This deck ties the turret motor of a desktop haptic arm to the bearing tower. Heights are from the tower's top, which is 44 mm across, has three M3 threads on an 18 mm radius and a 28 mm bearing ring 1 mm down in its bore. The motor, 32 mm across and 46 mm long, hangs 54 mm behind the tower's axis with its face at 7 mm; it has a 12 mm pilot and two M2.5 threads 10 mm to either side. Above, a 100 mm drum turns with its underside at 11 mm, and a 32 mm spindle flange at 7 mm. The deck also holds a 5 mm stop pin, 43 mm behind the axis, and a home sensor 6 mm tall, screwed 40.5 mm in front of it. The drive rope pulls the motor's shaft sideways with up to 51 N, 18 mm up; the stop takes 58 N from the motor. Indoor use, 60 a year.

The motor's face and the tower's top lie 7 mm apart in height, so the deck is stepped, and milled from one piece of 6061. Over the tower it is 4 mm thick. That leaves 3 mm under the spindle's flange and lets the 6 mm sensor end 1 mm below the drum. A 6 mm wide riser leads to a 3 mm shelf at 7 to 10 mm for the motor. Only 1 mm is free between shelf and drum, but the motor's screws lie outside the drum: their heads start 52 mm from its axis, and it ends at 50 mm. So it doesn't call for their countersinks, which merely keep the shelf flush beside the capstan.

The rope's 51 N acts about 10 mm above the middle of the shelf and twists it with some 500 Nmm. On the 30 mm of width left beside the stop pin's hole, that gives 3·500/(30·3²) = 5.6 MPa, far below yield.

A 27.9 mm spigot, 1 mm deep, centres the deck in the tower and reaches down to the bearing's outer ring. Spigot and motor pilot are cut in one set-up, which holds the 54 mm between drum and capstan.

The model, in FreeCAD:

```python
"""Motor deck. z = 0 is the table under the arm, 43 mm below the tower's top; +y points backward."""

import math

import FreeCAD as App
import Part
from FreeCAD import Vector

LEAD = 0.3
PRESS = 0.03
CLEAR = {1.6: 1.8, 2: 2.4, 2.5: 2.9, 3: 3.4, 4: 4.5}
B6902 = (15, 28, 7, 19.2)
BASE_D = 170
BASE_TOP = 71
TOWER_D = 44
TOWER_TOP = 43
TOWER_BORE = 25
TOWER_SCREW_R = 18
DECK_T = 4
DECK_PILOT = 1
SHELF_Z = 50
SHELF_T = 3
MOTOR_D = 32
MOTOR_PILOT = 12
MOTOR_PCD = 20
CAPSTAN_D = 6.3
ROPE_GAP = 0.85
TURRET_DRUM_D = 100
TURRET_CENTRES = (TURRET_DRUM_D + CAPSTAN_D) / 2 + ROPE_GAP
TURRET_STOP_R = 43
STOP_PIN = 5
TURRET_FLAG_R = 33
FORK_EAR = 7.5
UP = Vector(0, 0, 1)
DOWN = Vector(0, 0, -1)


def polar(r, angle):
    return r * math.cos(math.radians(angle)), r * math.sin(math.radians(angle))


def ring_of(r, count, start=0):
    return [polar(r, start + k * 360 / count) for k in range(count)]


def deck_plan(z):
    """Two discs and what lies between their common tangents, with a filleted arm to the front."""
    ra, rb = TOWER_D / 2 + 1, MOTOR_D / 2
    half_width, corner, blend = 6, 3, 6
    front = -TURRET_FLAG_R - 12
    tangent = 90 - math.degrees(math.acos((ra - rb) / TURRET_CENTRES))
    blend_x = half_width + blend
    blend_y = -math.sqrt((ra + blend) ** 2 - blend_x ** 2)
    root = math.degrees(math.atan2(blend_y, blend_x))
    corner_at = (half_width - corner, front + corner, corner)
    blend_at = (blend_x, blend_y, blend)

    def on(cx, cy, r, angle, side=1):
        x, y = polar(r, angle)
        return Vector(side * (cx + x), cy + y, z)

    def flank(side):
        """The edges of one side, from the front to the back."""
        return [
            Part.Arc(on(*corner_at, -90, side), on(*corner_at, -45, side), on(*corner_at, 0, side)).toShape(),
            Part.LineSegment(on(*corner_at, 0, side), on(*blend_at, 180, side)).toShape(),
            Part.Arc(
                on(*blend_at, 180, side),
                on(*blend_at, (180 + root + 180) / 2, side),
                on(0, 0, ra, root, side),
            ).toShape(),
            Part.Arc(
                on(0, 0, ra, root, side),
                on(0, 0, ra, (root + tangent) / 2, side),
                on(0, 0, ra, tangent, side),
            ).toShape(),
            Part.LineSegment(on(0, 0, ra, tangent, side), on(0, TURRET_CENTRES, rb, tangent, side)).toShape(),
        ]

    front_edge = Part.LineSegment(on(*corner_at, -90, -1), on(*corner_at, -90)).toShape()
    back_edge = Part.Arc(
        on(0, TURRET_CENTRES, rb, tangent),
        on(0, TURRET_CENTRES, rb, 90),
        on(0, TURRET_CENTRES, rb, tangent, -1),
    ).toShape()
    return Part.Face(Part.Wire([front_edge] + flank(1) + [back_edge] + flank(-1)[::-1]))


def bore(at, along, d, depth, lead=0):
    tool = Part.makeCylinder(d / 2, depth, Vector(*at), along)
    if lead:
        tool = tool.fuse(Part.makeCone(d / 2 + lead, d / 2, lead, Vector(*at), along))
    return tool


def countersunk(at, along, m, depth):
    """Clearance for an ISO 10642 screw."""
    return bore(at, along, CLEAR[m], depth, (2.24 * m - CLEAR[m]) / 2)


TOWER_SCREW_SPOTS = ring_of(TOWER_SCREW_R, 3, 90)

top = TOWER_TOP + DECK_T
deck = deck_plan(TOWER_TOP).extrude(Vector(0, 0, SHELF_Z + SHELF_T - TOWER_TOP))
riser = TURRET_CENTRES - MOTOR_D / 2 - 1
deck = deck.cut(Part.makeBox(2 * TOWER_D, riser - 6 + BASE_D / 2, BASE_TOP - top, Vector(-TOWER_D, -BASE_D / 2, top)))
deck = deck.cut(Part.makeBox(2 * TOWER_D, BASE_D / 2 - riser, SHELF_Z, Vector(-TOWER_D, riser, 0)))
deck = deck.fuse(Part.makeCylinder((B6902[1] - 0.1) / 2, DECK_PILOT, Vector(0, 0, TOWER_TOP - DECK_PILOT)))
deck = deck.removeSplitter()

holes = [bore((0, 0, top), DOWN, TOWER_BORE - 1, DECK_T + DECK_PILOT)]
for spot in TOWER_SCREW_SPOTS:
    holes.append(countersunk((*spot, top), DOWN, 3, DECK_T))
holes.append(bore((0, TURRET_STOP_R, SHELF_Z), UP, STOP_PIN - PRESS, SHELF_T, LEAD))
holes.append(bore((0, -TURRET_FLAG_R - FORK_EAR, top), DOWN, 2, DECK_T))
holes.append(bore((0, TURRET_CENTRES, SHELF_Z), UP, MOTOR_PILOT, SHELF_T, LEAD))
for side in (-1, 1):
    holes.append(countersunk((side * MOTOR_PCD / 2, TURRET_CENTRES, SHELF_Z + SHELF_T), DOWN, 2.5, SHELF_T))
for hole in holes:
    deck = deck.cut(hole)

result = deck.removeSplitter()
Part.show(result)
```
